A driverless truck needs a soft contact bumper across its nose, 20 a year. Positions are from the centre line, the chassis front and the floor.
- Side plates: outer faces at ±625 mm, each with four M6 threads 207 mm behind the front, at heights 64, 112, 160 and 208 mm. A steel strip, 46 mm wide and 3 mm thick, clamps the band to each. The chassis's front corners are rounded to a radius of 120 mm.
- Four wires rise from it at about 45° to the truck. They carry it and pull it back, each against a 2 N switch that trips when its wire goes slack by 1.5 mm. Two wires hook on to M6 eyes, screwed on at ±391 mm, height 134 mm. Two hold a stiffening bar, fixed by M6 screws at ±20 and ±210 mm, same height.
- A push of under 10 mm anywhere within 580 mm of the centre line must trip a switch.
- Against a leg 70 mm thick it must yield 85 mm in all, and spring back.
- Room: 250 mm ahead of the chassis, 1,300 mm wide, 30 mm clear of the floor.

The part is bumper and spring in one, so it must bend far under a small force. Polycarbonate does that without cracking; a steel band of the same thickness would be about 90 times as stiff.

A 3 mm sheet, 192 mm high, is routed to shape and bent hot over a form. Fitted, it stands 215 mm ahead of the chassis, with corners of 335 mm outside radius and legs along both side plates. Each corner is formed 40° short, so the band pushes forward and keeps its wires taut. Spreading 40° over a 524 mm arc strains the skin by 0.2%, about 5 MPa, low enough to last.

The lower edge clears the floor by 38 mm. The yield is least against a leg flush with the truck's side, about 87 mm by estimate, and has to be tested there.

The model, in build123d:

```python
"""Bumper band, drawn as fitted. Each corner is formed to only 50 degrees over the same arc, at a radius of about 600. It is sprung between the two clamp strips. The wires carry it and draw it 16 back from its free bow, which leaves 6 to 7 N in each and 5.5 MPa in the band."""

import math
from build123d import *

HALF = 625
BAND_Y, BAND_R, BAND_END, BAND_Z, BAND_T = -215, 332, 230, (38, 230), 3
STRIP_Y = 207
STRIP_SCREW_ZS = (64, 112, 160, 208)
STIFFENER_Z = 134
STIFFENER_XS = (-210, -20, 20, 210)
WIRE_EYE_ANGLE = 17
CLEAR = {3: 3.4, 4: 4.5, 5: 5.5, 6: 6.6, 8: 9, 10: 11, 12: 13.5, 16: 17.5}
HIGH = (Align.CENTER, Align.CENTER, Align.MAX)
CUT = Mode.SUBTRACT
WAYS = {"+x": (1, 0, 0), "-x": (-1, 0, 0), "+y": (0, 1, 0), "-y": (0, -1, 0), "+z": (0, 0, 1), "-z": (0, 0, -1)}
SIDES = ((-1, "-x"), (1, "+x"))


def at(x=0, y=0, z=0, way="+z", turn=0):
    """A place whose z points the given way, turned about it."""
    return Plane((x, y, z), (0, 1, 0) if "x" in way else (1, 0, 0), WAYS[way]).location * Rot(0, 0, turn)


def both(size):
    return -size, size


WIRE_EYES = [Pos(s * (HALF - BAND_R), BAND_Y + BAND_T + BAND_R, STIFFENER_Z) * Rot(0, 0, s * WIRE_EYE_ANGLE) * at(0, -BAND_R - BAND_T, 0, "-y") for s in both(1)]


def round_off(sketch, points, r):
    fillet([v for v in sketch.vertices() if any(math.dist((v.X, v.Y), p) < 0.01 for p in points)], r)


def bores(places, d, depth):
    """Holes that go down the z of each place."""
    with Locations(*places):
        Cylinder(d / 2, depth, align=HIGH, mode=CUT)


def strip(points, t, r):
    """The section of a bent sheet that lies to the left of the points; r is the inside radius."""
    near = [Vector(*p) for p in points]
    left = [Vector(a.Y - b.Y, b.X - a.X).normalized() for a, b in zip(near, near[1:])]
    mitres = [left[0], *((a + b) / (1 + a.dot(b)) for a, b in zip(left, left[1:])), left[-1]]
    far = [p + m * t for p, m in zip(near, mitres)]
    with BuildSketch() as section:
        Polygon(*near, *far[::-1], align=None)
        for p, q, a, b in zip(near[1:], far[1:], left, left[1:]):
            inner, outer = (q, p) if a.cross(b).Z > 0 else (p, q)
            round_off(section, [(inner.X, inner.Y)], r)
            round_off(section, [(outer.X, outer.Y)], r + t)
    return section.sketch


x = HALF + BAND_T
with BuildPart() as band:
    with BuildSketch(Plane.XY.offset(BAND_Z[0])):
        add(strip([(-x, BAND_END), (-x, BAND_Y), (x, BAND_Y), (x, BAND_END)], BAND_T, BAND_R))
    extrude(amount=BAND_Z[1] - BAND_Z[0])
    bores([at(s * x, STRIP_Y, z, way) for s, way in SIDES for z in STRIP_SCREW_ZS], CLEAR[6], BAND_T)
    bores([at(u, BAND_Y, STIFFENER_Z, "-y") for u in STIFFENER_XS] + WIRE_EYES, CLEAR[6], 2 * BAND_T)

result = band.part
```
